Behind the front wall of a bench centrifuge this part guides a sliding bar and holds the lid shut. Taking depth from the wall's inner face and height from the bench along it, the bar is 20 mm wide, fills depth 0.3 to 2.8 save for a slot 5.8 mm wide round the spring and a fork, 8 mm wide at its narrowest, round button and hook, travels 6 mm and is lifted by a coil spring 5 mm across, seated at height 84 and depth 2.95; the lid's tongue comes down at depth 0.85 to 2.65 with a window 8 mm wide from height 160 up, and pulls up with about 10 N. A button at height 145.5 pushes 2 mm inward from depth 3.1 to release it with at most 15 N, two 2.9 mm screws enter bosses at height 157.5, 17 mm either side and about 6 mm deep, and 12 mm of depth is free under a deck whose underside is at height 163.5; 3,000 a year, 50 releases a day.

Sliding and thousands of flexes suggest acetal, moulded in one piece so that guide and hook need no joint. Two rails 20.6 mm apart guide the bar with 0.3 mm each side. The 2.8 mm plate behind it carries the spring's lower seat.

Two slots free a leaf 8 mm wide, rooted at height 118. With a rigid root the button needs 3 × 2,800 × 14.6 × 2 / 27.6³ = 12 N, and the root's own give lowers that. Stress there is 12 × 27.6 / 10.5 = 32 MPa, about half of what acetal yields at.

The hook stands out 2 mm and overlaps the tongue by 1.5 mm. A 2 mm press moves it by 3 mm or more, since it sits well above the button. A ramp on top lets the tongue wedge it back on closing, and 0.5 mm of play lets it snap in. Ears with gussets take the two screws.

The part in build123d (millimetres):

```python
"""Latch."""

import math
from build123d import *

UP, DOWN = (Align.CENTER, Align.CENTER, Align.MIN), (Align.CENTER, Align.CENTER, Align.MAX)
SIDES = (1, -1)
WALL, DRAFT = 2.5, 2
DECK_Z = 166
ROOF_Z = 170
FLAT_X = -93.3  # outside of the front wall at height ROOF_Z; like the screws' x it counts from the rotor's axis, and the wall leans inward by DRAFT degrees
CATCH_Z = 160
BAR_X = 0.3
BAR_T = 2.5
BAR_W = 20
LATCH_X, LATCH_T, LATCH_FOOT, LEAF_W, LEAF_ROOT, HOOK, HOOK_PLAY = 3.1, 2.8, 79, 8, 118, 2, 0.5
EAR_Z, EAR_L, EAR_W, EAR_T, EAR_HOLE, LATCH_SCREWS = 157.5, 7, 13.4, 3, 3.3, [(-85.5, s * 17) for s in SIDES]
SPRING_D = 5
SPRING_L = 15
SPRING_Z = 84


def tan(degrees):
    return math.tan(math.radians(degrees))


FRONT = Pos(FLAT_X + WALL - ROOF_Z * tan(DRAFT), 0, 0) * Rot(0, DRAFT, 0)


def up_the_wall(z, x=0):
    """Height in the front wall's frame of the point at level z, x behind the wall."""
    return z / math.cos(math.radians(DRAFT)) + x * tan(DRAFT)


SEAT_X = (BAR_X + BAR_T + LATCH_X) / 2  # the spring lies half in the bar and half in the latch
EAR_HOLES = [(FRONT.inverse() * Pos(x, y, EAR_Z - EAR_T / 2)).position for x, y in LATCH_SCREWS]

half, top = BAR_W / 2 + 0.3, up_the_wall(EAR_Z, LATCH_X) - 0.1
catch, tip = up_the_wall(CATCH_Z + HOOK_PLAY, LATCH_X - HOOK), up_the_wall(DECK_Z - WALL - 0.3, LATCH_X)
with BuildPart(mode=Mode.PRIVATE) as ears:
    for x, y in LATCH_SCREWS:
        with Locations((x, y, EAR_Z)):
            Box(EAR_L, EAR_W, EAR_T, align=DOWN)
        with BuildSketch(Plane.XZ.offset(-math.copysign(half + 1, y))):  # gusset
            with Locations((x, EAR_Z - EAR_T)):
                Polygon((EAR_L / 2, 0), (-1, 0), (-1, -14), align=None)
        extrude(amount=1, both=True)
with BuildPart() as latch:
    with BuildSketch(Plane.YZ.offset(LATCH_X)):
        with Locations((0, LATCH_FOOT)):
            Rectangle(2 * half + 4, top - LATCH_FOOT, align=(Align.CENTER, Align.MIN))
            Rectangle(LEAF_W, tip - LATCH_FOOT, align=(Align.CENTER, Align.MIN))
        with Locations(*[(s * (LEAF_W / 2 + 0.6), LEAF_ROOT + 30) for s in SIDES]):
            SlotOverall(60, 1.2, rotation=90, mode=Mode.SUBTRACT)
        with Locations((0, SPRING_Z)):
            Rectangle(SPRING_D + 0.8, SPRING_L + 5, align=(Align.CENTER, Align.MIN), mode=Mode.SUBTRACT)
    extrude(amount=LATCH_T)
    with BuildSketch(Plane.YZ.offset(LATCH_X)):  # rails
        with Locations(*[(s * (half + 1), LATCH_FOOT) for s in SIDES]):
            Rectangle(2, top - LATCH_FOOT, align=(Align.CENTER, Align.MIN))
    extrude(amount=0.2 - LATCH_X)
    with BuildSketch(Plane.XZ):  # hook, with a ramp for the tongue
        Polygon((LATCH_X - HOOK, catch), (LATCH_X, catch), (LATCH_X, tip), (LATCH_X - HOOK, catch + 0.5), align=None)
    extrude(amount=LEAF_W / 2 - 0.7, both=True)
    with Locations((SEAT_X, 0, SPRING_Z)):  # the spring's lower seat and peg
        Box(SPRING_D, SPRING_D, 2.5, align=DOWN)
        Box(2, 2, 2, align=UP)
    add(FRONT.inverse() * ears.part)
    with Locations(*EAR_HOLES):
        Hole(EAR_HOLE / 2, 2 * EAR_T)

result = latch.part
```
